- Clamps an air cylinder's end cap to its barrel and also gives the machine's mounting bolt something to screw into.
- Datum: the seat in the cap, 23 mm below the mounting face, in a 10 mm counterbore.
- Below the seat: a 6.4 mm hole through 4 mm of cast aluminium, then M6 thread in the barrel, 18 mm deep.
- Above it: an M6 mounting bolt reaching 14 mm below the mounting face, tightened to 5 Nm. The mounting plate must rest on the cap, not on this part.
- Tightened to 7 Nm from the mounting side, before the bolt goes in.
- Air load 471 N at proof pressure.
- Dusty hall, 5 to 50 °C.
- 240,000 a year.

At 240,000 a year this is a cold-headed part with a rolled thread. It is 23MnB4, hardened to class 8.8 and zinc plated.

The 20 mm shank passes the cap's 4 mm and reaches 16 mm into the barrel. Tightening to 7 Nm gives about 5.8 kN, or 5,800 / 20.1 = 289 N/mm² in the thread, against a yield of 640. The mounting bolt at 5 Nm pulls with only 4.2 kN, so the head stays on its seat.

The head is 9.5 mm across to enter the counterbore, and 22.5 mm long, so it ends 0.5 mm below the mounting face. A 6 mm hexagon socket, 3 mm deep, takes the assembly key and lets the M6 bolt pass. Below it the thread runs from 3 to 16 mm, so a bolt reaching 14 mm engages 10.5 mm.

The model, in FreeCAD:

```python
"""Cap screw. Holds a cap to the barrel; its head carries the M6 mounting thread."""

import math

import FreeCAD as App
import Part
from FreeCAD import Vector

M6 = 6
M6_CORE = 5
DRILL_CONE = math.tan(math.radians(31)) / 2  # length of a 118 degree point, in diameters
CAP_T = 27
SCREW_SEAT = 4
HEAD_D, HEAD_SUNK, HEAD_EDGE, SOCKET_AF = 9.5, 0.5, 0.2, 6
HEAD_L = CAP_T - SCREW_SEAT - HEAD_SUNK
SOCKET_DEPTH, MOUNT_THREAD, MOUNT_DRILL = 3, 16, 17.5
SHANK_L, SHANK_BLANK_D, SHANK_NECK, SHANK_LEAD = 20, 5.35, 1.5, 0.6


def turned(*points):
    """A solid of revolution about z, from (diameter, z) points."""
    profile = [Vector(d / 2, 0, z) for d, z in points]
    face = Part.Face(Part.makePolygon(profile + profile[:1]))
    return face.revolve(Vector(0, 0, 0), Vector(0, 0, 1), 360)


def drilled(*steps, point=DRILL_CONE):
    """A stepped blind hole toward -z, from (diameter, depth) steps; the last ends in the drill's point."""
    points, top = [(0, 0)], 0
    for d, depth in steps:
        points += [(d, -top), (d, -depth)]
        top = depth
    return turned(*points, (0, -top - d * point))


SCREW_HEAD = [(SHANK_BLANK_D, 0), (HEAD_D - 2 * HEAD_EDGE, 0), (HEAD_D, HEAD_EDGE), (HEAD_D, HEAD_L - HEAD_EDGE), (HEAD_D - 2 * HEAD_EDGE, HEAD_L)]

screw = turned((0, -SHANK_L), (M6 - 2 * SHANK_LEAD, -SHANK_L), (M6, SHANK_LEAD - SHANK_L), (M6, -SHANK_NECK),
               (SHANK_BLANK_D, -SHANK_NECK), *SCREW_HEAD, (0, HEAD_L))

corner_r = SOCKET_AF / 2 / math.cos(math.radians(30))
corners = [Vector(corner_r * math.cos(math.radians(a)), corner_r * math.sin(math.radians(a)), HEAD_L)
           for a in range(0, 360, 60)]
socket = Part.Face(Part.makePolygon(corners + corners[:1])).extrude(Vector(0, 0, -SOCKET_DEPTH))
screw = screw.cut(socket)

mount = drilled((M6, MOUNT_THREAD - SOCKET_DEPTH), (M6_CORE, MOUNT_DRILL - SOCKET_DEPTH))
screw = screw.cut(mount.translated(Vector(0, 0, HEAD_L - SOCKET_DEPTH)))

result = screw
Part.show(result)
```
